A robot's front axle rocks ±10° in its hull on two pins, one at each side of the axle box. We need 20 pins a year. All distances run outward from the box's outer face.

- The box wall is 12 mm thick, with a 30 mm bore and four M8 threads on a 56 mm circle around it.
- The hull's bulkhead begins at 85 mm and holds a PTFE-lined bush of 30 mm bore. Its collar faces the axle at 83 mm, and the bush ends at 99 mm.
- A V-ring for a 40 mm shaft seals against the bulkhead.
- Six cables, two each of 6, 3.5 and 3 mm, leave one side of the box along the rocking axis.
- Each pin takes up to 2.3 kN across and 1.5 kN along its axis.
- Mud and water reach it, and the bush gets no grease.

The cables decide the shape: the pin is a tube with a 22 mm bore. It is turned from 6061-T6 and hard anodised, because the dry bush needs a hard surface to run on.

A 4 mm pilot centres it in the box wall, and a 74 x 8 mm flange takes the four screws. A 40 mm shoulder carries the V-ring and stops at 82.7 mm, 0.3 mm short of the bush's collar, as end play. The journal is turned to 29.88 mm; the coat adds 0.04, which leaves 0.08 mm in the bush. It ends at 100 mm, so the whole bush is used.

The highest bending is at the flange, 83 mm from the bush's middle: 2,300 x 83 / 5,700 mm³ = 33 MPa. The bush sees 2,300 / (30 x 16) = 4.8 MPa. Both are low for these materials.

CAD program (build123d, mm):

```python
"""Pivot pin."""

import math
from build123d import *

SLIP = 0.04
CHEEK = 116
WEB_T = 12
WEB_Y = CHEEK / 2 + WEB_T
PIVOT_D, PIVOT_BORE, PIVOT_PILOT_D, PIVOT_FLANGE_D, PIVOT_FLANGE_T, PIVOT_CIRCLE = 30, 22, 30, 74, 8, 56
PIVOT_SHOULDER_D = 40
BUSH_L = 16
BUSH_COLLAR = 2
END_PLAY = 0.3
TUNNEL = 310
CLEAR = {3: 3.4, 4: 4.5, 5: 5.5, 6: 6.6, 8: 9, 10: 11}
DOWN = (Align.CENTER, Align.CENTER, Align.MAX)
CUT = Mode.SUBTRACT
Z = Vector(0, 0, 1)


def sin(degrees):
    return math.sin(math.radians(degrees))


def cos(degrees):
    return math.cos(math.radians(degrees))


def circle_of(d, count, start=0):
    return [(d / 2 * cos(start + 360 * k / count), d / 2 * sin(start + 360 * k / count)) for k in range(count)]


def outline(points, plane=Plane.XY, corner=0):
    with BuildSketch(plane) as sketch:
        with BuildLine():
            Polyline(*points, close=True)
        make_face()
        if corner:
            fillet(sketch.vertices(), corner)
    return sketch.sketch


def steps(start, *lands, mode=Mode.ADD):
    """Turned diameters from z = start on: each land is (diameter, z at which it ends)."""
    points, z = [(0, start)], start
    for d, end in lands:
        points += [(d / 2, z), (d / 2, end)]
        z = end
    revolve(outline([*points, (0, z)], Plane.XZ), Axis.Z, mode=mode)


def lead_in(part, size, *rims):
    """Chamfers the round edges given as (diameter, z)."""
    edges = part.edges().filter_by(GeomType.CIRCLE)
    chamfer([e for e in edges if any(abs(2 * e.radius - d) < 0.08 and (e.arc_center - Z * z).length < 0.01 for d, z in rims)], size)


def holes(d, points, z, depth=None):
    """Holes down from the face at z; to z = 0 if no depth is given."""
    with Locations(*[(*p, z) for p in points]):
        Cylinder(d / 2, depth or z, align=DOWN, mode=CUT)


PIVOT_HOLES = circle_of(PIVOT_CIRCLE, 4, 45)
PIVOT_L = TUNNEL / 2 - WEB_Y  # from the web to the bulkhead
JOURNAL_D = PIVOT_D - 0.12  # the hard coat adds 0.04

end = PIVOT_L + BUSH_L - BUSH_COLLAR + 1
with BuildPart() as part:  # hollow: the drives' cables leave along the rocking axis
    steps(-4, (PIVOT_PILOT_D - 2 * SLIP, 0), (PIVOT_FLANGE_D, PIVOT_FLANGE_T), (PIVOT_SHOULDER_D, PIVOT_L - BUSH_COLLAR - END_PLAY), (JOURNAL_D, end))
    steps(-4, (PIVOT_BORE, end), mode=CUT)
    lead_in(part, 0.8, (PIVOT_PILOT_D - SLIP, -4), (JOURNAL_D, end), (PIVOT_FLANGE_D, 0), (PIVOT_FLANGE_D, PIVOT_FLANGE_T), (PIVOT_BORE, -4), (PIVOT_BORE, end))
    lead_in(part, 1.2, (PIVOT_SHOULDER_D, PIVOT_FLANGE_T))
    holes(CLEAR[8], PIVOT_HOLES, PIVOT_FLANGE_T)

result = part.part
```
